Where two leaves of a dock's roof meet at a fold, keep the rain out. The leaves are level when shut, and their facing lips stand 5 mm apart. The fold opens to about 150° on every flight, and the seal stays on one lip.

Heights are measured down from the roof's top. The lips are flat from 3 mm down to 12 mm, and rounded above. A finger guard on the opposite lip takes up the seam from 7.5 to 12.5 mm; don't touch it. The leaves are 973 mm long, and the guard stops 4.5 mm short of each end. Across its ends each leaf has a lip 1.5 mm thick that goes down to 18 mm; its edge is flush with the facing lip. At both ends, a wiper strip on the dock's wall covers the last 0.5 mm of that length, and beside the seal's lip its upper edge is at 16 mm: the seal must join it. One per fold, two folds, 120 a year.

The seal has to close the seam above the finger guard, yet reach down past it at the ends. That makes it a long, shallow bridge shape, which a knife cuts in one piece from closed-cell EPDM sheet. Separate end pads would add joints just where water collects.

The sheet is 7 mm thick and is squeezed to 5 mm, or 29%, by the opposite lip. The strip runs from 0.5 to 6.5 mm below the roof's top. It bears on the flat of the lips over 3.5 mm, and leaves 1 mm above the guard.

Over the last 4 mm at each end it turns down to 17 mm, 1 mm past the wiper's upper edge, so the two overlap. The length is the leaf's full 973 mm. Both upper corners are rounded to 2 mm. It's glued to one lip and simply parts from the other.

The model, in FreeCAD:

```python
"""Seam seal. x runs along the seam; y is height, with the roof's top at y = 602; the glued face is z = 0."""

import FreeCAD as App
import Part
from FreeCAD import Vector

LEAF_HALF = 486.5
NOTCH_Z = 586
FOLD_SEAL = (7, 595.5, 601.5)
SEAL_END = 4


def block(x, y, z):
    """A box between two limits on each axis."""
    return Part.makeBox(x[1] - x[0], y[1] - y[0], z[1] - z[0], Vector(x[0], y[0], z[0]))


(t, low, high), foot = FOLD_SEAL, NOTCH_Z - 1
seal = block((-LEAF_HALF, LEAF_HALF), (foot, high), (0, t))
corners = [e for e in seal.Edges
           if abs(e.CenterOfMass.y - high) < 1e-4 and abs(e.CenterOfMass.z - t / 2) < 1e-4]
seal = seal.makeFillet(2, corners)
seal = seal.cut(block((SEAL_END - LEAF_HALF, LEAF_HALF - SEAL_END), (foot, low), (0, t)))

result = seal
Part.show(result)
```
